Front housing of a laboratory quick coupling, 200,000 a year. y runs inward from the mouth face, x toward the thumb.

Insert: nose 5.6 across to y 8.9; collar 7.3 across, y 3.8 to 4.3, ramping to the nose at 5.4. Two 5.5 x 1 O-rings seal it at y 6.3 and 8.

Sleeve: 5.6 across, 45° shoulder to 6.6 from y 9.15, stopped there under 8.4 N; runs back to y 19.

Latch: plate 9.2 wide, y 1.9 to 3.6 (4.7 above x 2.4), sliding 1.2 between stops; barbs 10 across hook at x 0. Pad 10.1 wide, y 1.05 to 14.2, underside x 6.6, rising 4°. Spring 3.8 across stands at x 4.4, y 8.5.

Rear housing: socket y 16 to 20, 9 across, 8.4 from y 18.3, 6.9 ring inside from 19; permanent joint.

Water, ethanol, 1 bar; 35 N outward on the plate.

Most of this housing is openings for other parts, so the mould's pull comes first. I pull along x: the latch slot and pad recess then open with 0.6° of draft, and two core pins form the bore. Glass-filled PP is stiff, stands the liquids and can be welded.

No pin can leave the seal grooves, so the 5.7 bore and its grooves are turned after moulding. Grooves 7.3 across leave 0.85 mm over the nose, which squeezes the 1 mm cord by 15%. A 45° cone at y 9.2 stops the sleeve.

The slot is 9.4 wide above the axis and 10.2 below. The step is the ledge for the barbs. A guide under the pad stops it after 1.2 mm. The 35 N passes through the bars beside the slot, so a rib thickens them by up to 0.4 mm.

The spigot is 8.8 across, 0.2 mm a side more than the socket's narrow band. That overlap melts in ultrasonic welding.

The part in FreeCAD (millimetres):

```python
"""Body."""

import math

import FreeCAD as App
import Part
from FreeCAD import Vector

LENGTH, HEIGHT = 30.7, 15.5
DRAFT, EDGE, PLAY = 0.6, 0.2, 0.1  # PLAY: a side, where mouldings slide
HEAD_R, HEAD_EDGE, HEAD_STRAIGHT, FLANK_R, TAIL_R = 6.1, 0.8, 3.5, 17.5, 3.3
ROOF_X, ROOF_RAKE, ROOF_EDGE = 7.25, 4.5, 0.4
CREASE_Z, CREASE_R, FACET = 2.8, 0.8, 28
SCALLOP_X, SCALLOP_R = 6.7, 4.6
BEAD_Y, BEAD_H, BEAD_R, BEAD_L, BEAD_BLEND = 3, 0.4, 2, 3, 0.8
SHROUD = 0.85  # the same all round the pad, thick enough that the glass-filled melt fills it
FLOOR_X, BARREL_R, WALL_R, GUIDE_Y = 3, 4.6, 4.2, 5.7
NECK_Y, NECK_R, NECK_BLEND, WAIST_Y, WAIST_R, WAIST_ARC = 8.2, 5.15, 0.6, 11.3, 4.3, 5
SEAM_Y, SEAM_R = 16, 5.35
MOUTH_D, RING_D, RING_DEPTH = 7.6, 8.8, 0.1
SLOT_Y, SLOT_T, SLOT_W = 1.8, 1.9, 10.2
TAG_Y, TAG_L, TAG_W, TAG_DEPTH = 8.2, 6, 1.8, 0.15
SPIGOT_D = 8.8
SPIGOT_L = 3.5
BORE_D = 5.7
LEAD_L = 1.1
COLLAR_ROOM = 0.6
CHAMBER_D, STOP_Y = 6.9, 9.2
GROOVE_D = 7.3
GROOVE_W = 1.2
GROOVE_YS = (5.7, 7.4)
GROOVE_EDGE = 0.1
PAD_EDGE = 0.3
UNDER_X, UNDER_RAKE = 6.6, 4
PLATE_W = 9.2
CHEEK_T = 1.1
CHEEK_L = 1.1
PRESS = 1.2
SPRING_Y, SPRING_X, POCKET_D, BOSS_D, BOSS_X = 8.5, 4.4, 4, 5.8, 5.1
LATCH_FITTED = 3.2
AXIS_Z = HEAD_R + BEAD_H
SLOT_BACK = SLOT_Y + SLOT_T
SPIGOT_Y = SEAM_Y + SPIGOT_L
SLOPE = math.tan(math.radians(DRAFT))


def line(a, b):
    return Part.LineSegment(a, b).toShape()


def arc(a, b, c):
    return Part.Arc(a, b, c).toShape()


def plan(inset=0, corner=HEAD_EDGE, x=0):
    """The head's outline as seen from the pad: a square front, flanks that sweep in, and a round tail."""
    w, drop = HEAD_R - inset, FLANK_R - HEAD_R
    run = math.sqrt((FLANK_R - TAIL_R) ** 2 - drop**2)
    flank_r = FLANK_R - inset
    meet = math.atan2(drop, run)
    middle = (math.pi / 2 + meet) / 2
    nip = corner * (1 - math.sqrt(0.5))
    side = [
        (inset, w - corner),
        (inset + nip, w - nip),
        (inset + corner, w),
        (HEAD_STRAIGHT, w),
        (HEAD_STRAIGHT + flank_r * math.cos(middle), flank_r * math.sin(middle) - drop),
        (HEAD_STRAIGHT + flank_r * math.cos(meet), flank_r * math.sin(meet) - drop),
    ]
    a = [Vector(x, y, z) for y, z in side]
    b = [Vector(x, y, -z) for y, z in side]
    tail = Vector(x, HEAD_STRAIGHT + run + TAIL_R - inset, 0)
    return Part.Wire([
        arc(a[0], a[1], a[2]),
        line(a[2], a[3]),
        arc(a[3], a[4], a[5]),
        arc(a[5], tail, b[5]),
        arc(b[5], b[4], b[3]),
        line(b[3], b[2]),
        arc(b[2], b[1], b[0]),
        line(b[0], a[0]),
    ])


def roof(x, rake):
    """All that lies under a flat crown with two facets; it starts at x and rises toward the tail."""
    facet = math.radians(FACET)
    eaves = x - (HEIGHT - CREASE_Z) * math.tan(facet)
    reach = CREASE_R * math.tan(facet / 2)
    crease = [
        (x, CREASE_Z - reach),
        (x - CREASE_R * (1 - math.cos(facet / 2)), CREASE_Z - reach + CREASE_R * math.sin(facet / 2)),
        (x - reach * math.sin(facet), CREASE_Z + reach * math.cos(facet)),
    ]
    a = [Vector(px, 0, pz) for px, pz in crease]
    b = [Vector(px, 0, -pz) for px, pz in crease]
    sides = Part.makePolygon([
        a[2],
        Vector(eaves, 0, HEIGHT),
        Vector(-LENGTH, 0, HEIGHT),
        Vector(-LENGTH, 0, -HEIGHT),
        Vector(eaves, 0, -HEIGHT),
        b[2],
    ])
    section = Part.Wire([arc(a[0], a[1], a[2]), sides, arc(b[2], b[1], b[0]), line(b[0], a[0])])
    rake = math.radians(rake)
    return Part.Face(section).extrude(Vector(math.sin(rake), math.cos(rake), 0) * LENGTH)


def top_edges(part):
    """Where the upright walls of a part meet its roof."""
    edges = []
    for face in part.Faces:
        u0, u1, v0, v1 = face.ParameterRange
        if abs(face.normalAt((u0 + u1) / 2, (v0 + v1) / 2).x) < 2 * SLOPE:
            edges += [edge for edge in face.Edges if edge.BoundBox.XMin > FLOOR_X]
    return edges


def new_edges(whole, *parts):
    """The edges of a whole that lie on no edge of the parts it was made from."""
    old = Part.makeCompound([edge for part in parts for edge in part.Edges if not edge.Degenerated])
    found = []
    for edge in whole.Edges:
        if edge.Degenerated:
            continue
        middle = edge.valueAt((edge.FirstParameter + edge.LastParameter) / 2)
        if Part.Vertex(middle).distToShape(old)[0] > 0.001:
            found.append(edge)
    return found


def turned(*points):
    """A round solid about y, from (radius, y) corners that are closed along the axis."""
    corners = [(0, points[0][1]), *points, (0, points[-1][1]), (0, points[0][1])]
    section = Part.makePolygon([Vector(-r, y, 0) for r, y in corners])
    return Part.Face(section).revolve(Vector(0, 0, 0), Vector(0, 1, 0), 360)


def belly(inset=0):
    """The round side of the head."""
    upper = Part.makeBox(2, LENGTH, HEIGHT, Vector(-1, -1, 0))
    half = Part.Face(plan(inset)).common(upper).Faces[0]
    return half.revolve(Vector(0, 0, 0), Vector(0, -1, 0), 180)


def bead():
    """The rib that stiffens the wall round the latch slot and runs out on both flat sides."""
    z, end_r = AXIS_Z - BEAD_R, BEAD_R - BEAD_L * SLOPE
    circle = Part.Wire([Part.makeCircle(BEAD_R, Vector(0, BEAD_Y, -z), Vector(1, 0, 0))])
    rib = Part.Face(circle).revolve(Vector(0, 0, 0), Vector(0, 1, 0), 180)
    for side in (z, -z):
        tip = Vector(BEAD_L + end_r, BEAD_Y, side)
        shoulder = Vector(BEAD_L, BEAD_Y - end_r, side)
        middle = Vector(BEAD_L + end_r * math.sqrt(0.5), BEAD_Y - end_r * math.sqrt(0.5), side)
        flank = Part.makePolygon([tip, Vector(0, BEAD_Y, side), Vector(0, BEAD_Y - BEAD_R, side), shoulder])
        section = Part.Face(Part.Wire([flank, arc(shoulder, middle, tip)]))
        rib = rib.fuse(section.revolve(Vector(0, BEAD_Y, side), Vector(1, 0, 0), 360))
    return rib.removeSplitter()


def boss_outline(x, r):
    """The outline of the spring's boss, which runs into the guide."""
    a, b = Vector(x, SPRING_Y, r), Vector(x, SPRING_Y, -r)
    start = SPRING_Y - BOSS_D
    sides = Part.makePolygon([b, Vector(x, start, -r), Vector(x, start, r), a])
    return Part.Wire([arc(a, Vector(x, SPRING_Y + r, 0), b), sides])


def pad_recess():
    """The room for the pad, cored down to the barrel. The plate's guide stands in it and is the pad's stop; the spring's boss is low, so that the tail stays free."""
    top, draw = FLOOR_X + HEAD_R, HEAD_R * SLOPE
    room = Part.makeLoft([plan(SHROUD, PAD_EDGE, FLOOR_X), plan(SHROUD - draw, PAD_EDGE + draw, top)], True, True)
    room = room.cut(turned((BARREL_R, 0), (BARREL_R, SEAM_Y)))
    corners = [(FLOOR_X, 0), (FLOOR_X, GUIDE_Y), (top, GUIDE_Y - draw), (top, 0), (FLOOR_X, 0)]
    section = Part.makePolygon([Vector(x, y, -HEIGHT / 2) for x, y in corners])
    guide = Part.Face(section).extrude(Vector(0, 0, HEIGHT))
    room = room.cut(guide.common(roof(UNDER_X - PRESS, UNDER_RAKE)))
    boss = Part.makeLoft([
        boss_outline(FLOOR_X, BOSS_D / 2),
        boss_outline(BOSS_X, BOSS_D / 2 - (BOSS_X - FLOOR_X) * SLOPE),
    ], True, True)
    room = room.cut(boss)
    pocket = Part.makeCylinder(POCKET_D / 2, LATCH_FITTED, Vector(SPRING_X, SPRING_Y, 0), Vector(1, 0, 0))
    return room.fuse(pocket).removeSplitter()


def behind_plate(x, y, r):
    """What lies behind the thin part of the latch's plate: up to the ramp at x where its cheeks begin, and the wall round the insert's collar."""
    end = y + 2 * CHEEK_T
    corners = [(-HEIGHT, y), (x, y), (x + 2 * CHEEK_L, end), (-HEIGHT, end), (-HEIGHT, y)]
    section = Part.makePolygon([Vector(px, py, -HEIGHT) for px, py in corners])
    room = Part.Face(section).extrude(Vector(0, 0, 2 * HEIGHT))
    wall = turned((r, y), (r, end)).translated(Vector(x, 0, 0))
    return room.fuse(wall).removeSplitter()


def slot_block(x, back, width):
    """A block from the middle plane to x that widens on the way."""
    outlines = []
    for at, draw in ((0, 0), (x, abs(x) * SLOPE)):
        y0, y1, z = SLOT_Y - draw, back + draw, width / 2 + draw
        corners = [(y0, -z), (y1, -z), (y1, z), (y0, z), (y0, -z)]
        outlines.append(Part.makePolygon([Vector(at, py, pz) for py, pz in corners]))
    return Part.makeLoft(outlines, True, True)


def slot():
    """The latch slot: long and narrow toward the pad, wide on the round side. The step between the two is the ledge for the barbs."""
    room = slot_block(HEIGHT / 2, SLOT_BACK + CHEEK_T, PLATE_W + 2 * PLAY)
    room = room.cut(behind_plate(0, SLOT_BACK, WALL_R))
    return room.fuse(slot_block(-HEIGHT / 2, SLOT_BACK, SLOT_W)).removeSplitter()


def bore():
    """Mouth, room for the insert's collar, seal bore, the sleeve's conical stop and the spring chamber."""
    cone_y, chamber_y = SLOT_BACK + COLLAR_ROOM, STOP_Y + (CHAMBER_D - BORE_D) / 2
    return turned((RING_D / 2, 0), (RING_D / 2, RING_DEPTH), (MOUTH_D / 2, RING_DEPTH), (MOUTH_D / 2, cone_y), (BORE_D / 2, cone_y + LEAD_L),
                  (BORE_D / 2, STOP_Y), (CHAMBER_D / 2, chamber_y), (CHAMBER_D / 2 + (SPIGOT_Y - chamber_y) * SLOPE, SPIGOT_Y))


# Head: flat sides up to the roof, round on the other side
rise = HEIGHT - AXIS_Z
head = Part.makeLoft([plan(), plan(rise * SLOPE, HEAD_EDGE - rise * SLOPE, rise)], True, True)
head = head.common(roof(ROOF_X, ROOF_RAKE))
# Thumb scallop in the front wall
scallop = Part.makeSphere(SCALLOP_R)
scallop.Placement = App.Placement(Vector(SCALLOP_X + SCALLOP_R, ROOF_EDGE, 0), App.Rotation(Vector(1, 0, 0), 90))
body = head.cut(scallop)
body = body.makeFillet(CREASE_R, [e for e in new_edges(body, head, scallop) if e.CenterOfMass.y > ROOF_EDGE])
body = body.makeFillet(ROOF_EDGE, top_edges(body))
body = body.fuse(belly())

# Neck, and the spigot that the termination is welded on
waist = Vector(WAIST_R, WAIST_Y, 0)
down = (Vector(NECK_R, NECK_Y, 0) - waist).normalize()
up = (Vector(SEAM_R, SEAM_Y, 0) - waist).normalize()
half_angle = down.getAngle(up) / 2
reach = WAIST_ARC / math.tan(half_angle)
arc_start, arc_end = waist + down * reach, waist + up * reach
arc_middle = waist + (down + up).normalize() * (WAIST_ARC / math.sin(half_angle) - WAIST_ARC)
section = Part.Wire([
    Part.makePolygon([Vector(0, NECK_Y, 0), Vector(NECK_R, NECK_Y, 0), arc_start]),
    arc(arc_start, arc_middle, arc_end),
    Part.makePolygon([
        arc_end,
        Vector(SEAM_R, SEAM_Y, 0),
        Vector(SPIGOT_D / 2, SEAM_Y, 0),
        Vector(SPIGOT_D / 2, SPIGOT_Y - EDGE, 0),
        Vector(SPIGOT_D / 2 - EDGE, SPIGOT_Y, 0),
        Vector(0, SPIGOT_Y, 0),
        Vector(0, NECK_Y, 0),
    ]),
])
neck = Part.Face(section).revolve(Vector(0, 0, 0), Vector(0, 1, 0), 360)
joined = body.fuse(neck)
body = joined.makeFillet(NECK_BLEND, new_edges(joined, body, neck))
rib = bead()
joined = body.fuse(rib)
body = joined.makeFillet(BEAD_BLEND, new_edges(joined, body, rib))
body = body.cut(pad_recess())
body = body.cut(slot())

# Sunk panel on the round side
tag_r = TAG_W / 2
tag_z = TAG_L / 2 - tag_r
a, b = Vector(0, TAG_Y - tag_r, tag_z), Vector(0, TAG_Y + tag_r, tag_z)
c, d = Vector(0, TAG_Y + tag_r, -tag_z), Vector(0, TAG_Y - tag_r, -tag_z)
outline = Part.Wire([
    arc(a, Vector(0, TAG_Y, TAG_L / 2), b),
    line(b, c),
    arc(c, Vector(0, TAG_Y, -TAG_L / 2), d),
    line(d, a),
])
panel = Part.Face(outline).extrude(Vector(-AXIS_Z, 0, 0))
body = body.cut(panel.cut(belly(TAG_DEPTH)))
body = body.cut(bore())

# Seal grooves, with broken edges
edge = BORE_D / 2 + GROOVE_EDGE
for y in GROOVE_YS:
    end = y + GROOVE_W
    body = body.cut(turned((BORE_D / 2, y - GROOVE_EDGE), (edge, y), (GROOVE_D / 2, y), (GROOVE_D / 2, end), (edge, end), (BORE_D / 2, end + GROOVE_EDGE)))

result = body
Part.show(result)
```
